A pocket quadcopter uses its circuit board as the airframe, clamped between two thin covers and carrying controller, radio and motor switching. From its centre, with y forward, it takes these: 6 mm motor cans at (±15.9, ±15.9); 1.2 mm screws at (±10.5, ±10.5); the upper cover's 1.0 mm locating pins at (10.5, 7.3) and (-10.5, -7.3), 0.75 mm long; and the lower cover's 1.0 mm keying pin at (-10.5, 7.3). A switch has 0.76 mm pegs at (8.3, ±1.5), a charge socket has 0.32 mm square pins at (±0.63, 8.5) and a body reaching y = 13, and a 0.55 mm antenna wire ends at (-5.4, -2.6). Each rotor pulls with up to 0.07 N, falls are from 1.5 m, and 200,000 boards are needed a year.

The part has to be circuit and structure at once, so it is FR4, etched and then routed to shape. At 0.8 mm it is thicker than the locating pins are long, so they don't stand through it.

Four arms run out to round ends of 4.5 mm radius. A 6.3 mm ring clears each can by 0.15 mm and leaves 1.35 mm of board round it. The sides curve in to 10.6 mm from the centre, which saves mass, and a 6.8 mm wide tongue, ending at y = 13.3, carries the socket.

One locating pin gets a 1.1 mm hole. The other gets a slot 1.4 mm long, pointing at the centre, so that errors in pin spacing don't jam the board. The keying pin's hole is 1.4 mm, loose enough not to fight those two. Inside corners at arms and pods have a 0.5 mm radius for the router.

The part in CadQuery (millimetres):

```python
"""Frame board."""

import math
import cadquery as cq

WHEELBASE = 45
ARM = WHEELBASE / 2
ARM_ANGLES = (45, 135, 225, 315)  # front right, front left, rear left, rear right
BOARD_T = 0.8
POD_R = 4.5
WAIST = 10.6  # centre to the middle of a side
STEP_S, STEP_T = 13.5, 4.0  # where a hollow side ends on an arm
ARM_EDGE = ((STEP_S, 3.0), (16.5, 3.7), (19.6, 3.25))  # s, t
INSIDE_R = 0.5  # left by the board house's router
HOOD_W = 6.8
HOOD_END = 13.3
DOWEL_S = 12.6
DOWEL_T = 2.3
DOWEL_ARMS, DOWEL_HOLE_D, DOWEL_SLOT_L = ARM_ANGLES[0::2], 1.1, 1.4
KEY_ARM, KEY_HOLE_D = ARM_ANGLES[1], 1.4
SCREW_S = 14.8
CLEAR_D = 1.5
RING_D = 6.3
SWITCH_X = 8.3
PEG_PITCH = 3
PEG_HOLE_D = 0.9
SOCKET_Y = 8.5
SOCKET_PITCH = 1.25
PIN_HOLE_D = 0.5
ANTENNA_X, ANTENNA_Y, ANTENNA_HOLE_D = -5.4, -2.6, 0.6


def on_arm(angle, s, t=0):
    a = math.radians(angle)
    return (s * math.cos(a) - t * math.sin(a), s * math.sin(a) + t * math.cos(a))


def dowel_places():
    return [on_arm(angle, DOWEL_S, -DOWEL_T) for angle in DOWEL_ARMS]


def key_place():
    return on_arm(KEY_ARM, DOWEL_S, DOWEL_T)


def at_radius(r, tolerance=0.01):
    """Picks the edges that stand at this distance from the centre."""
    return lambda e: abs(math.hypot(e.Center().x, e.Center().y) - r) < tolerance


def outline():
    """The frame: four hollow sides, four swelling arms, four pods and the tongue under the charge socket."""
    root, swell, end = ARM_EDGE
    corner = (STEP_S, STEP_T)
    plan = cq.Workplane("XY").moveTo(*on_arm(ARM_ANGLES[0], corner[0], -corner[1]))
    for angle in ARM_ANGLES:
        plan = (
            plan.lineTo(*on_arm(angle, root[0], -root[1]))
            .threePointArc(on_arm(angle, swell[0], -swell[1]), on_arm(angle, end[0], -end[1]))
            .lineTo(*on_arm(angle, *end))
            .threePointArc(on_arm(angle, *swell), on_arm(angle, *root))
            .lineTo(*on_arm(angle, *corner))
            .threePointArc(on_arm(angle + 45, WAIST), on_arm(angle + 90, corner[0], -corner[1]))
        )
    pods = cq.Workplane("XY").polarArray(ARM, ARM_ANGLES[0], 360, 4).circle(POD_R).extrude(BOARD_T)
    tongue = cq.Workplane("XY").rect(HOOD_W, HOOD_END, centered=(True, False)).extrude(BOARD_T)
    body = plan.close().extrude(BOARD_T).union(pods).union(tongue)

    body = body.edges("|Z").filter(at_radius(ARM - POD_R / 2, 1)).fillet(INSIDE_R)
    body = body.edges("|Z").filter(at_radius(math.hypot(*root))).fillet(INSIDE_R)
    body = body.edges("|Z").filter(at_radius(math.hypot(*corner))).fillet(0.3)
    return (
        body.edges("|Z")
        .filter(lambda e: abs(abs(e.Center().x) - HOOD_W / 2) < 0.01 and e.Center().y > 0)
        .fillet(0.6)
    )


def board_cutouts():
    """What is routed out: the motor rings, the screw holes, a hole and a slot for the upper cover's pins, and the key's hole."""
    hole, slot = dowel_places()
    rings = [on_arm(angle, ARM) for angle in ARM_ANGLES]
    screws = [on_arm(angle, SCREW_S) for angle in ARM_ANGLES]
    cutouts = (
        cq.Workplane("XY")
        .pushPoints([slot])
        .slot2D(DOWEL_SLOT_L, DOWEL_HOLE_D, math.degrees(math.atan2(slot[1], slot[0])))
        .extrude(BOARD_T)
    )
    for d, places in ((RING_D, rings), (CLEAR_D, screws), (DOWEL_HOLE_D, [hole]), (KEY_HOLE_D, [key_place()])):
        cutouts = cutouts.union(cq.Workplane("XY").pushPoints(places).circle(d / 2).extrude(BOARD_T))
    return cutouts


board = outline().cut(board_cutouts())
holes = (
    (PEG_HOLE_D, [(SWITCH_X, side * PEG_PITCH / 2) for side in (1, -1)]),
    (PIN_HOLE_D, [(side * SOCKET_PITCH / 2, SOCKET_Y) for side in (1, -1)]),
    (ANTENNA_HOLE_D, [(ANTENNA_X, ANTENNA_Y)]),
)
for d, places in holes:
    board = board.cut(cq.Workplane("XY").pushPoints(places).circle(d / 2).extrude(BOARD_T))

result = board
```
